A turning stem has to raise and lower a valve's diaphragm without twisting it, and this piece links the two. Heights are from the diaphragm's hub face in mid-position; travel is 1.5 mm down and 1.1 mm up. The hub is tapped M4 from 1.4 to 6.5 mm deep, under a 4.3 mm counterbore, in a 7 mm recess. A fixed ring guides at 7.0 mm bore from 3.3 to 5 mm. From there a spring, 8 mm inside and 10.6 mm outside, pushes up at 18.5 mm with up to 53 N. The ring's top, 11.5 to 17.6 mm diameter at 16.5 mm, must stop the piece 2 mm below mid-position. The housing bore is 16.9 mm at 18.5, narrowing to 16.3 mm at 41.5, with two opposite keyways 4.2 mm wide and 19.8 mm across at 27.5. The stem's M10 x 0.75 left-hand thread spans 26 to 35 mm; its collar at 37 mm is the upper stop. Expect 760 N closing and 2 N·m at the upper stop. Fumes reach it. 10,000 a year.

Stud, guide and thread must share one axis, and a solid nose this thick would sink or void in a mould. So the piece is turned from PVDF rod, which resists the fumes, and only the keys are milled.

The 6.9 mm nose runs through ring and spring. Its flat end pushes the hub, and the 5.8 mm M4 stud pulls it. The 16.5 mm shoulder at 18.5 mm does two jobs: it seats the spring, and it lands on the ring after 2 mm.

At the upper stop thread and collar both try to turn the slider, so the keys take the full 2 N·m. At 9.1 mm radius that is 110 N each. Over 6 mm of length and 1.4 mm of engagement it makes 13 MPa, which PVDF carries. Their roots are rounded by 1.5 mm.

The 14 mm barrel leaves 2 mm of wall round the thread and ends at 35.9 mm, 1.1 mm short of the collar.

The model, in CadQuery:

```python
"""Slider, in mid-position. The hub face, from which the brief counts heights, is at Z = 28.5 (HUB_TOP)."""

import cadquery as cq

LEAD, TURNS, SET_TURNS = 0.75, 3.5, 2  # M10 x 0.75 left-hand
HUB_TOP = 28.5
STUD_D = 4
STUD_L = 5.8
NOSE_D = 6.9
BARREL_D = 14
BORE_Z = 51.5
SPRING_TOP = 47
GUIDE_D = 16.5
KEY_D = 19.6
KEY_W = 4
KEY_Z = 50
KEY_L = 6
DRIVE_D = 10
THRUST_Z = 65.5
RISE = LEAD * (TURNS - SET_TURNS)
SLIDER_TOP = THRUST_Z - RISE

tip = HUB_TOP - STUD_L
# Stud, nose with a flat shoulder on the diaphragm's hub, spring seat and guide, barrel that meets the stem's collar when fully open
slider = (
    cq.Workplane("XZ")
    .moveTo(0, tip)
    .lineTo(STUD_D / 2 - 0.4, tip)
    .lineTo(STUD_D / 2, tip + 0.4)
    .lineTo(STUD_D / 2, HUB_TOP)
    .lineTo(NOSE_D / 2 - 0.15, HUB_TOP)
    .tangentArcPoint((0.15, 0.15))
    .lineTo(NOSE_D / 2, SPRING_TOP)
    .lineTo(GUIDE_D / 2, SPRING_TOP)
    .lineTo(GUIDE_D / 2, KEY_Z)
    .lineTo(BARREL_D / 2, KEY_Z)
    .lineTo(BARREL_D / 2, SLIDER_TOP)
    .lineTo(0, SLIDER_TOP)
    .close()
    .revolve(360, (0, 0), (0, 1))
)

# two keys against turning
key_plane = cq.Workplane("XY", origin=(0, 0, KEY_Z))
keys = (
    key_plane.rect(KEY_D, KEY_W).extrude(KEY_L)
    .intersect(key_plane.circle(KEY_D / 2).extrude(KEY_L))
    .union(key_plane.circle(BARREL_D / 2).extrude(KEY_L))
    .edges("|Z")
    .filter(lambda e: abs(e.Center().x) < BARREL_D / 2 - 0.1)
    .fillet(1.5)
)

result = (
    slider.union(keys)
    .faces(">Z")
    .workplane(origin=(0, 0, SLIDER_TOP))
    .cboreHole(DRIVE_D - LEAD, DRIVE_D, SLIDER_TOP - BORE_Z - 1.2, SLIDER_TOP - BORE_Z)
)
```
